This is the output of a robot's last axis: users bolt grippers to its front, and a reducer turns it from behind. Depths are from the front face.

- Front: ISO 9409-1-40-4-M6, with a 50 h8 outside, a 25 H7 recess, four M6 threads on a 40 mm circle and a 6 mm pin hole.
- Bearing: 30 mm bore, 10 mm wide, front face at 15.6 mm. The inner ring reaches about 41 mm in diameter; the fixed outer ring starts at 44.
- A nut, M30 × 0.75 and 3 mm thick, clamps the inner ring from behind.
- The reducer's cup seats at 28.6 mm. It has an 11 mm centring hole 3 mm deep, six M3 screws on a 19 mm circle and two 3 mm pins on a 21 mm circle.
- A lip seal runs on the 50 mm outside, between 9.1 and 13.1 mm.
- Zero mark: a slot 1.5 mm wide in the front rim, a quarter turn from the pin hole, read by eye against one on the fixed housing.
- Load 10 kg, 80 mm ahead; peak torque 34 N m, reversing.
- Oil mist, and frequent tool changes.
- 300 a year.

Tool threads that are used often, a running seal and a bearing seat all want steel. C45 is strong enough: the load, 96 mm ahead of the 30 mm journal, bends it with only 98 × 96 / 2,650 = 4 MPa. Nickel keeps rust off.

The flange is one turned piece, so no joint lies between tool and bearing. Its head is 50 mm across and 14.1 mm thick, which holds M6 threads 9 mm deep without breaking through. The edge of the seal's land lies 1 mm behind the seal, so the lip stays off the chamfer.

Behind the head, a 36 mm shoulder bears on the inner ring only. The journal runs on for 13 mm: ten for the bearing and three for the nut. The thread is cut 4 mm long, 1 mm of it under the bearing, so that the nut bears on the ring before the thread runs out. Its end is solid, with a 10.97 mm boss that centres the reducer's cup. The two pins carry the torque, 34 / (2 × 0.0105) = 1,620 N each, so the M3 screws only clamp. Journal and outside are ground, for the bearing and the seal.

The part in build123d (millimetres):

```python
"""Tool flange. Its front face lies on z = 0, with the metal below; NOSE_FACE and the sizes in _U run forward from the wrist's centre."""

import math
from dataclasses import dataclass
from build123d import *

PITCH = {3: 0.5, 4: 0.7, 5: 0.8, 6: 1, 8: 1.25, 10: 1.5}  # ISO metric coarse
FIT = 0.03  # play of a spigot in its H7 bore
LEAD = 0.5  # lead-in chamfer


@dataclass(frozen=True)
class Holes:
    """Equal holes, square to a face whose normal points out of the metal."""
    face: Plane
    spots: list
    d: float
    depth: float
    kind: str = "drill"  # or "tap", "ream"
    blind: bool = False
    sink: tuple = (0, 0)
    fine: float = 0

    @property
    def pitch(self):
        return self.fine or PITCH[self.d]

    @property
    def pilot(self):
        """Diameter and full depth of the drill."""
        if self.kind == "tap":
            return round(self.d - self.pitch + 0.001, 1), self.depth + 2 * self.pitch * self.blind
        if self.kind == "ream":
            return self.d - (0.2 if self.d <= 13 else 0.25), self.depth + 1 * self.blind
        return self.d, self.depth

    def seats(self, lift=0):
        """Where the heads of the screws bear."""
        return [self.face.location * Pos(u, v, lift - self.sink[1]) for u, v in self.spots]


@dataclass(frozen=True)
class Notch:
    """Half of a zero mark: a slot in a rim, cut from a face, its round bottom at radius r. At zero it lines up, by eye, with the other half on the fixed housing."""
    face: Plane
    r: float
    angle: float
    depth: float
    w: float = 4
    run: float = 14

    @property
    def ends(self):
        return [polar(self.r + self.w / 2 + out, self.angle) for out in (0, self.run)]


def polar(r, angle):
    return r * math.cos(math.radians(angle)), r * math.sin(math.radians(angle))


def ring(pcd, n, start=0):
    return [polar(pcd / 2, start + 360 * k / n) for k in range(n)]


def top(z, x=0, y=0):
    return Plane((x, y, z), (1, 0, 0), (0, 0, 1))


def under(z, x=0, y=0):
    return Plane((x, y, z), (1, 0, 0), (0, 0, -1))


HAND = 107  # wrist centre to tool flange
CUP_W = 6.5
CUP_L = 21.4
CUP_BOSS_H = 3
CUP_BORE = 11
CUP_OUT_PCD = 19
DOWEL = 6
NOSE_FACE = 48
MOUNT_WEB = 2
CUP_OUT_SPOTS = ring(CUP_OUT_PCD, 6)
CUP_PIN, CUP_PIN_SPOTS = (3, 10), ring(21, 2, 90)  # two spring pins carry the torque from the flexspline into the flange
CUP_U = NOSE_FACE + MOUNT_WEB + 0.5 + CUP_W
CLAMP_T = 3
ROLLER = (30, 55, 10)
ROLLER_U = CUP_U + CUP_L + CLAMP_T
RETAINER_U = ROLLER_U + ROLLER[2]
FLANGE_D, FLANGE_RECESS = 50, (25, 6.5)  # ISO 9409-1-40-4-M6: 50 h8, which is the seal's land too, and 25 H7
JOURNAL, SHOULDER = CUP_U + CUP_L - HAND, RETAINER_U - HAND  # the flexspline's boss seats on the solid end of the journal
SEAL_LAND = SHOULDER + 1.5  # the lip runs 1.5 beyond its chamfer
TOOL_FLANGE = [(0, JOURNAL - CUP_BOSS_H), ((CUP_BORE - FIT) / 2, JOURNAL - CUP_BOSS_H, LEAD), ((CUP_BORE - FIT) / 2, JOURNAL), (ROLLER[0] / 2, JOURNAL, LEAD), (ROLLER[0] / 2, SHOULDER),
               (18, SHOULDER), (18, SEAL_LAND), (FLANGE_D / 2, SEAL_LAND, LEAD), (FLANGE_D / 2, 0, LEAD), (FLANGE_RECESS[0] / 2, 0, LEAD), (FLANGE_RECESS[0] / 2, -FLANGE_RECESS[1]), (0, -FLANGE_RECESS[1])]
TOOL_HOLES = Holes(top(0), ring(40, 4, 45), 6, 9, "tap", True)
TOOL_PIN_HOLE = Holes(top(0), [(20, 0)], DOWEL, 7, "ream", True)
TOOL_CUP_HOLES = Holes(under(JOURNAL), CUP_OUT_SPOTS, 3, 8, "tap", True)
TOOL_CUP_PINS = Holes(under(JOURNAL), CUP_PIN_SPOTS, CUP_PIN[0], 8, blind=True)
TOOL_MARK = Notch(top(0), FLANGE_D / 2 - 3, 90, 1, 1.5)


def outline(points):
    """A closed outline. A third number breaks that corner: above zero a chamfer, below zero a radius."""
    corners_, n = [Vector(*p[:2]) for p in points], len(points)
    runs = []
    for k, p in enumerate(corners_):
        size = points[k][2] if len(points[k]) > 2 else 0
        back, on = (corners_[k - 1] - p).normalized(), (corners_[(k + 1) % n] - p).normalized()
        half = math.radians(back.get_angle(on)) / 2
        cut = size if size >= 0 else -size / math.tan(half)
        middle = p + (back + on).normalized() * (-size / math.sin(half) + size) if size < 0 else None
        runs.append((p + back * cut, middle, p + on * cut))
    edges = []
    for k, (a, middle, b) in enumerate(runs):
        if middle is not None:
            edges.append(Edge.make_three_point_arc(a, middle, b))
        elif (b - a).length > 1e-6:
            edges.append(Edge.make_line(a, b))
        if (runs[(k + 1) % n][0] - b).length > 1e-6:
            edges.append(Edge.make_line(b, runs[(k + 1) % n][0]))
    face = Face(Wire(edges))
    return face if face.normal_at().Z > 0 else -face


def spun(profile, about=Plane.XY):
    """The solid that a profile of (radius, height) sweeps about the plane's normal."""
    return about * Solid.revolve(Plane.XZ * outline(profile), 360, Axis.Z)


def drill(*patterns):
    for holes in patterns:
        r, (core, deep), (sink, sunk) = holes.d / 2, holes.pilot, holes.sink
        profile = [(0, 0)] + ([(sink / 2, 0), (sink / 2, -sunk), (r, -sunk)] if sink else [(r, 0)])
        if not holes.blind:
            profile += [(r, -holes.depth - 0.5), (0, -holes.depth - 0.5)]
        else:
            profile += [(r, -holes.depth)] + [(core / 2, -holes.depth), (core / 2, -deep)] * (core < holes.d) + [(0, -deep - 0.3 * core)]
        tool = spun(profile)
        add([holes.face.location * Pos(u, v) * tool for u, v in holes.spots], mode=Mode.SUBTRACT)


def notch(*marks):
    for mark in marks:
        inner, outer = (Vector(end) for end in mark.ends)
        with BuildSketch(mark.face) as slot:
            SlotCenterPoint((inner + outer) / 2, outer, mark.w)
        extrude(slot.sketch, amount=-mark.depth, mode=Mode.SUBTRACT)


def lathed(profile, *patterns, marks=()):
    with BuildPart() as piece:
        add(spun(profile))
        drill(*patterns)
        notch(*marks)
    return piece.part


result = lathed(TOOL_FLANGE, TOOL_HOLES, TOOL_PIN_HOLE, TOOL_CUP_HOLES, TOOL_CUP_PINS, marks=[TOOL_MARK])
```
